Left wall of the pitching head through which an arm's boom runs. Datum: pivot, x forward, z up, mm; depths from the inner face.
- Boom 0.5 inside that face; fixed side plate 7.5 outside it.
- Bearings: 21 × 5 at (0, 0); 8 × 3 at (−24, 86).
- 5 mm axles, 2.5 deep: (28, 44, 60; 108.05), (92, 108; 55.95), (−43.3, 76.6). Up to 115 N each.
- 4 mm axles, 4.5 deep: (−24, 108), (−6, 106), (13, 106).
- Side rollers 6 × 10 on upright pins 2 × 18, axis 2.5 deep: (44, 80), (98, 78).
- Motor block, 3.5 deep: 14.5 × 33 foot round (25, 35), tilted 10°, with a 15.8 high frame running back.
- Let in 2.5: saddle, 3.5 thick, its top from (15, 59.3) over a crest of radius 90 to z 61.85 at x 36, then level to x 85; guide web, 6.4 thick, radius 88, 126–139°.
- Curved hood, 1.5 thick, inner radius 118, 91–147°, 2 deep.
- Nose: 3 mm pins, 4.5 deep: (10, 115), (74, 108). Chin: 2.8 mm peg, 3 deep: (82, 41).
- M3 screws from outside: chin (66, 35); saddle (−35.9, 19.9), (−40.5, 6.4); motor block (25.4, 48.7), (30, 23.1).
- Side plate's groove, 10.6 wide, 3 deep, radius 75, ends at 89°: must stop the head 68° down, 240 N.
- Ten a year.

Between the boom and the side plate there are 8 mm, and half a millimetre of that is play on each side, so the cheek is 7 mm thick. I mill it from black acetal sheet, which slides on the boom if the two touch.

What matters is that all the seats agree with each other, so every pocket and bore is cut from the inside in one set-up. The 5 mm axles sit in flat-bottomed seats 2.5 mm deep, each with a countersunk M3 screw from outside. Lead-in and chamfer leave 1.8 mm of that to bear, so at 115 N a seat sees 115 / (5 × 1.8) = 13 MPa. The motor block's pocket has relieved corners, so its square edges go home.

The end stop is a boss in one piece with the cheek, 10 mm across and 3 high, 75 mm from the pivot at 157°. It runs in the side plate's groove. At 240 N the pressure on its flank is 240 / (10 × 2.5) = 10 MPa. For its sake the sheet starts thicker, and the rest of the outside is milled down round it.

The part in CadQuery (millimetres):

```python
"""Left cheek. The origin is on the pivot's axis in the middle of the boom; y points outward, and the inner face lies at y = 25.5."""

from math import asin, atan2, cos, degrees, dist, hypot, radians, sin, sqrt
import cadquery as cq

CLEAR = {2: 2.4, 2.5: 2.9, 3: 3.4, 4: 4.5, 5: 5.5, 6: 6.6}
SUNK_HEAD = 2.24
PIVOT_BEARING = (12, 21, 5)
BOOM_HALF, BOOM_LOW, BOOM_TOP = 25, 62, 102
KNUCKLE = 4
PIN = (3, 14)
TOP_LINE = BOOM_TOP - KNUCKLE
CHEEK_IN, CHEEK_T, HEAD_R, HUB_R = 25.5, 7, 121, 16
CHEEK_OUT = CHEEK_IN + CHEEK_T
CHIN_LINE, LIP, BROW = [(17, 3), (116, 52)], (116, 77), (67, HEAD_R, 42)
CHEEK_BACK, CHEEK_HEEL = 165, 56
STOP_BOSS, STOP_BOSS_R, STOP_BOSS_ANGLE = (10, 3), 75, 157  # on each cheek; it runs in a groove in the side plate's inner face
ROLLER_D, ROLLER_PLAY, ROLLER_BEARING, SMALL_D, AXLE_D = 12, 0.05, (5, 9, 3), 8, 4
END_BEARING = (4, 8, 3)
LET_IN, LEAD_IN = 2.5, 0.4  # axles, saddle and plate guide are let into the cheeks
ROLLERS = [(x, BOOM_TOP + ROLLER_D / 2 + ROLLER_PLAY) for x in (28, 44, 60)] + [(x, BOOM_LOW - ROLLER_D / 2 - ROLLER_PLAY) for x in (92, 108)]
FEED_TEETH = 24
FEED_X = -24
FEED_AT = (FEED_X, TOP_LINE - FEED_TEETH / 2)
RUBBER_AT = (FEED_X, BOOM_TOP + ROLLER_D / 2)
SMALL_ROLLERS = [(x, BOOM_TOP + SMALL_D / 2 + ROLLER_PLAY) for x in (-6, 13)]
WEB_R, WEB_T, WEB_SPAN, REAR_TIE_ANGLE = 88, 6.4, (126, 139), 119.5  # the guide's web, and the angle of the rear 5 mm axle
SIDE_ROLLERS, SIDE_ROLLER, SIDE_PIN = [(44, 80), (98, 78)], (6, 10), (2, 18)
SIDE_ROLLER_Y = BOOM_HALF + SIDE_ROLLER[0] / 2 + ROLLER_PLAY
HOOD_R, HOOD_T, HOOD_IN = 118, 1.5, 2
WINDOW_SPAN = (91, 110)
HOOD_SPAN = (110.1, 147)
NOSE_PINS, SKID_PLAY = [(10, 115), (74, 108)], 0.15  # nose and saddle are the skids for a boom that is pushed upward
SADDLE_R = 49.5
SADDLE_T = 3.5
SADDLE_SCREW_R = 41
SADDLE_ANGLES = (151, 171)
SKID_SLOPE = 24
SKID_CREST = 90
SKID_X = (15, 85)
WORM_MODULE = 1.25
WORM_D = 15
SECTOR_TEETH = 40
WORM_CENTRES = (WORM_D + WORM_MODULE * SECTOR_TEETH) / 2
WORM_ENDS = (-9, 8.5)
THRUST_BEARING = (6, 12, 4.5)
WORM_WINDOW = (WORM_ENDS[0] - THRUST_BEARING[2], 11)
FRAME_Z = (-7.6, 8.2)
DRIVE_KEY = 3.5
KEY_R = 3.1
CAP_SPIGOT = 1.5
DRIVE_TILT = 10
DRIVE_END = 38
DRIVE_FOOT = 23.5
DRIVE_Z = (-19, 14.2)
DRIVE_SCREWS = [(33.5, 11), (33.5, -15)]
CHIN_SCREW = (66, 35)
CHIN_PEG = (82, 41)


def polar(r, angle, centre=(0, 0)):
    return centre[0] + r * cos(radians(angle)), centre[1] + r * sin(radians(angle))


def turn(point, angle):
    return polar(hypot(*point), degrees(atan2(point[1], point[0])) + angle)


def side_view(y=CHEEK_IN):
    """A workplane in x and z; a negative extrusion goes outward."""
    return cq.Workplane("XZ", origin=(0, y, 0))


def rectangle(x0, x1, y0, y1, r=None):
    sketch = cq.Sketch().polygon([(x0, y0), (x1, y0), (x1, y1), (x0, y1), (x0, y0)])
    return sketch.vertices().fillet(r).reset() if r else sketch


def arc_band(inner, outer, start, end, depth):
    """Part of a ring between two angles."""
    middle = (start + end) / 2
    return (
        side_view()
        .moveTo(*polar(outer, start))
        .threePointArc(polar(outer, middle), polar(outer, end))
        .lineTo(*polar(inner, end))
        .threePointArc(polar(inner, middle), polar(inner, start))
        .close()
        .extrude(-depth)
    )


def arc_slot(r, width, start, end, depth):
    middle, inner, outer = (start + end) / 2, r - width / 2, r + width / 2
    return (
        side_view()
        .moveTo(*polar(outer, start))
        .threePointArc(polar(outer, middle), polar(outer, end))
        .threePointArc(polar(width / 2, end + 90, polar(r, end)), polar(inner, end))
        .threePointArc(polar(inner, middle), polar(inner, start))
        .threePointArc(polar(width / 2, start - 90, polar(r, start)), polar(outer, start))
        .close()
        .extrude(-depth)
    )


def seat(d, at, depth):
    """A milled, flat-bottomed bore with a lead-in."""
    return (
        cq.Workplane("XY", origin=(at[0], CHEEK_IN, at[1]))
        .polyline([(0, 0), (d / 2 + LEAD_IN, 0), (d / 2, LEAD_IN), (d / 2, depth), (0, depth)])
        .close()
        .revolve(360, (0, 0, 0), (0, 1, 0))
    )


def in_head(s, t=0):
    """From along and above the motors' axis to the head's x and z."""
    return turn((s, t + WORM_CENTRES), DRIVE_TILT)


SADDLE_SCREWS = [polar(SADDLE_SCREW_R, a) for a in SADDLE_ANGLES]
REAR_TIE = polar(WEB_R, REAR_TIE_ANGLE)
CHEEK_SCREWS = [*ROLLERS, REAR_TIE, *[in_head(*p) for p in DRIVE_SCREWS], CHIN_SCREW]
PIN_DEPTH = 4.5
SKID_Z = BOOM_LOW - SKID_PLAY
CREST_Z = SKID_Z - SKID_CREST
CREST_X = (SKID_CREST - SADDLE_R + CREST_Z * cos(radians(SKID_SLOPE))) / sin(radians(SKID_SLOPE))  # the crest's centre
FRAME_BACK = WORM_WINDOW[0] - CAP_SPIGOT


def on_crest(x, depth):
    """A point of the saddle's crest, at a depth below the sliding face."""
    return x, CREST_Z + sqrt((SKID_CREST - depth) ** 2 - (CREST_X - x) ** 2)


SKID_ENDS = [on_crest(SKID_X[0], SADDLE_T / 2), (SKID_X[1], SKID_Z - SADDLE_T / 2)]


def skid(under, over, depth):
    """The saddle's crest and its level front, between two depths below the sliding face."""
    middle = (SKID_X[0] + CREST_X) / 2
    return (
        side_view()
        .moveTo(*on_crest(SKID_X[0], over))
        .threePointArc(on_crest(middle, over), on_crest(CREST_X, over))
        .lineTo(SKID_X[1], SKID_Z - over)
        .lineTo(SKID_X[1], SKID_Z - under)
        .lineTo(*on_crest(CREST_X, under))
        .threePointArc(on_crest(middle, under), on_crest(SKID_X[0], under))
        .close()
        .extrude(-depth)
    )


# The plate's outline, from the heel along the hub, chin and brow to the back
chin_start = CHIN_LINE[0][0] - 6
chin_angle = atan2(CHIN_LINE[1][1], CHIN_LINE[1][0] - chin_start)
throat = polar(HUB_R, degrees(chin_angle - asin(chin_start * sin(chin_angle) / HUB_R)))
plate = (
    side_view()
    .moveTo(-CHEEK_HEEL, 0)
    .lineTo(-HUB_R, 0)
    .threePointArc((0, -HUB_R), throat)
    .lineTo(*CHIN_LINE[1])
    .lineTo(*LIP)
    .lineTo(*BROW[:2])
    .lineTo(0, HEAD_R)
    .threePointArc(polar(HEAD_R, (90 + CHEEK_BACK) / 2), polar(HEAD_R, CHEEK_BACK))
    .lineTo(*polar(CHEEK_HEEL, CHEEK_BACK))
    .threePointArc(polar(CHEEK_HEEL, (CHEEK_BACK + 180) / 2), (-CHEEK_HEEL, 0))
    .close()
    .extrude(-CHEEK_T)
)
corners = [polar(CHEEK_HEEL, CHEEK_BACK), (-HUB_R, 0), throat, polar(HEAD_R, CHEEK_BACK), (-CHEEK_HEEL, 0)]
for r, places in ((5.5, corners), (7, [CHIN_LINE[1]]), (5, [LIP]), (BROW[2], [BROW[:2]])):
    plate = (
        plate.edges("|Y")
        .filter(lambda e: any(dist((e.Center().x, e.Center().z), p) < 0.01 for p in places))
        .fillet(r)
    )

plate = plate.union(
    side_view(CHEEK_OUT).moveTo(*polar(STOP_BOSS_R, STOP_BOSS_ANGLE)).circle(STOP_BOSS[0] / 2).extrude(-STOP_BOSS[1])
)

# The pivot's bearing
plate = plate.cut(seat(PIVOT_BEARING[1] - 0.06, (0, 0), PIVOT_BEARING[2]))
plate = plate.cut(side_view().circle((PIVOT_BEARING[1] - 3) / 2).extrude(-CHEEK_T))

# Takes the drive block's flank and its frame; the corners are relieved
drive_x, drive_z = in_head(0)
drive = cq.Workplane(
    cq.Plane(
        origin=(drive_x, CHEEK_IN, drive_z),
        xDir=(cos(radians(DRIVE_TILT)), 0, sin(radians(DRIVE_TILT))),
        normal=(0, -1, 0),
    )
)
reliefs = [(x, z) for x in (DRIVE_FOOT + 0.8, DRIVE_END - 0.8) for z in (DRIVE_Z[0] + 0.8, DRIVE_Z[1] - 0.8)]
plate = (
    plate.cut(
        drive.placeSketch(
            rectangle(DRIVE_FOOT - 0.02, DRIVE_END + 0.02, DRIVE_Z[0] - 0.02, DRIVE_Z[1] + 0.02)
        ).extrude(-DRIVE_KEY)
    )
    .cut(drive.pushPoints(reliefs).circle(1.6).extrude(-DRIVE_KEY))
    .cut(
        drive.placeSketch(
            rectangle(FRAME_BACK - 2.8, DRIVE_END, FRAME_Z[0] - 0.02, FRAME_Z[1] + 0.02, 2.6)
        ).extrude(-DRIVE_KEY)
    )
    .cut(
        drive.polyline([(DRIVE_FOOT - KEY_R, FRAME_Z[1]), (DRIVE_FOOT, FRAME_Z[1]), (DRIVE_FOOT, FRAME_Z[1] + KEY_R)])
        .close()
        .extrude(-DRIVE_KEY)
    )
)

# Grooves for the guide's web, the saddle and the hood
plate = plate.cut(arc_slot(WEB_R, WEB_T + 0.3, *WEB_SPAN, LET_IN + 0.2))
plate = plate.cut(skid(SADDLE_T + 0.03, -0.03, LET_IN + 0.2))
plate = plate.cut(side_view().pushPoints(SKID_ENDS).circle((SADDLE_T + 1.7) / 2).extrude(-(LET_IN + 0.2)))
plate = plate.cut(
    arc_band(HOOD_R - 0.3, HOOD_R + HOOD_T + 0.05, WINDOW_SPAN[0] - 0.5, HOOD_SPAN[1] + 0.5, HOOD_IN + 0.2)
)

# Side rollers and their pins
for x, z in SIDE_ROLLERS:
    roller_depth = SIDE_ROLLER_Y + SIDE_ROLLER[0] / 2 + 0.35 - CHEEK_IN
    pin_depth = SIDE_ROLLER_Y + SIDE_PIN[0] / 2 - CHEEK_IN
    plate = plate.cut(
        side_view().placeSketch(rectangle(x - 4.2, x + 4.2, z - 5.3, z + 5.3, 1.1)).extrude(-roller_depth)
    )
    plate = plate.cut(
        side_view().placeSketch(rectangle(x - 0.98, x + 0.98, z - 10.2, z + 10.2, 0.97)).extrude(-pin_depth)
    )

# The feed axle's end bearing
_, outside, width = END_BEARING
plate = plate.cut(seat(outside - 0.06, FEED_AT, width))
plate = plate.cut(side_view().moveTo(*FEED_AT).circle(6.8 / 2).extrude(-(width + 1)))

# Axles and pins
plate = (
    plate.copyWorkplane(side_view())
    .pushPoints([RUBBER_AT, *SMALL_ROLLERS])
    .cskHole(AXLE_D, AXLE_D + 2 * LEAD_IN, 90, PIN_DEPTH + 0.2)
)
plate = (
    plate.copyWorkplane(side_view())
    .pushPoints([*NOSE_PINS, CHIN_PEG])
    .cskHole(PIN[0], PIN[0] + 2 * LEAD_IN, 90, PIN_DEPTH + 0.2)
)
for at in [*ROLLERS, REAR_TIE]:
    plate = plate.cut(seat(ROLLER_BEARING[0], at, LET_IN))

# Countersunk screws from outside
plate = (
    plate.copyWorkplane(cq.Workplane("ZX", origin=(0, CHEEK_OUT, 0)))
    .pushPoints([(z, x) for x, z in CHEEK_SCREWS + SADDLE_SCREWS])
    .cskHole(CLEAR[3], SUNK_HEAD * 3, 90)
)

result = plate
```
